Two satellite antennas ride at the top of a survey boat's mast, and this piece carries them, level and 1,006 mm apart, centred on the mast. Each weighs up to 1 kg, has a base of up to 65 mm and stands on a 5/8-11 stud. The mast is a 38.1 mm aluminium tube, to which the piece is welded. Upright webs, 3 mm thick, run out under it along its centreline and take the vertical loads. At 325 mm to each side a wire stay pulls on its underside with 300 N, of which 190 N is straight forward. It lives in sun and salt spray; 20 a year.

The webs deal with up and down, so this piece has to resist the fore-and-aft pull of the stays, and a flat plate pulled edgewise does that well. I cut it from 3.04 mm 5052-H32, which welds easily and resists salt water.

It is 68 mm deep at the mast and tapers to 38 mm at the antennas, as the bending does. At the mast, 190 N x 0.325 m = 62 N m. With the 38.4 mm hole taken out, the section modulus is about 1,920 mm³, so the stress is 32 MPa.

The ends widen to round pads of 70 mm, which support the whole antenna base, with 16.5 mm holes for the 15.9 mm studs. Radii of 30 mm blend the pads into the arms, so no notch starts a crack. The mast hole leaves 0.15 mm all round for fitting before the weld. The whole is powder coated afterwards.

CAD program (build123d, mm):

```python
"""Upper spreader."""

from build123d import *

SHEET = 3.04
MAST_D = 38.1
UPPER_PAD_X = 503
UPPER_PAD_R = 35
STUD_HOLE = 16.5
SIDES = (-1, 1)  # starboard, port
BASE = (Align.CENTER, Align.CENTER, Align.MIN)
CUT = Mode.SUBTRACT


def outline(points, plane=Plane.XY):
    """A polygon on a plane; a third number rounds that corner."""
    flat = [p[:2] for p in points]
    turning = sum(a[0] * b[1] - a[1] * b[0] for a, b in zip(flat, flat[1:] + flat[:1]))
    with BuildSketch(plane) as s:
        Polygon(*(flat if turning > 0 else flat[::-1]), align=None)
        for p in points:
            if len(p) > 2:
                fillet(s.vertices().sort_by_distance((*p[:2], 0))[0], p[2])
    return s.sketch


def mirrored(points):
    """Half an outline, completed about its second axis."""
    return [*points, *((-p[0], *p[1:]) for p in points[::-1] if p[0])]


def post(d, z0, z1, places=((0, 0),), mode=Mode.ADD):
    with Locations(*places), Locations((0, 0, z0)):
        Cylinder(d / 2, z1 - z0, align=BASE, mode=mode)


def hole(d, z0, z1, places=((0, 0),)):
    post(d, z0, z1, places, CUT)


pads = [(s * UPPER_PAD_X, 0) for s in SIDES]
with BuildPart() as p:
    with BuildSketch() as s:
        add(outline(mirrored([(0, -34, 300), (UPPER_PAD_X, -19), (UPPER_PAD_X, 19), (0, 34, 300)])))
        with Locations(*pads):
            Circle(UPPER_PAD_R)
        fillet(s.vertices().filter_by(lambda v: UPPER_PAD_X - UPPER_PAD_R < abs(v.X) < UPPER_PAD_X - 20), 30)
    extrude(amount=-SHEET)
    hole(MAST_D + 0.3, -SHEET, 0)
    hole(STUD_HOLE, -SHEET, 0, pads)

result = p.part
```
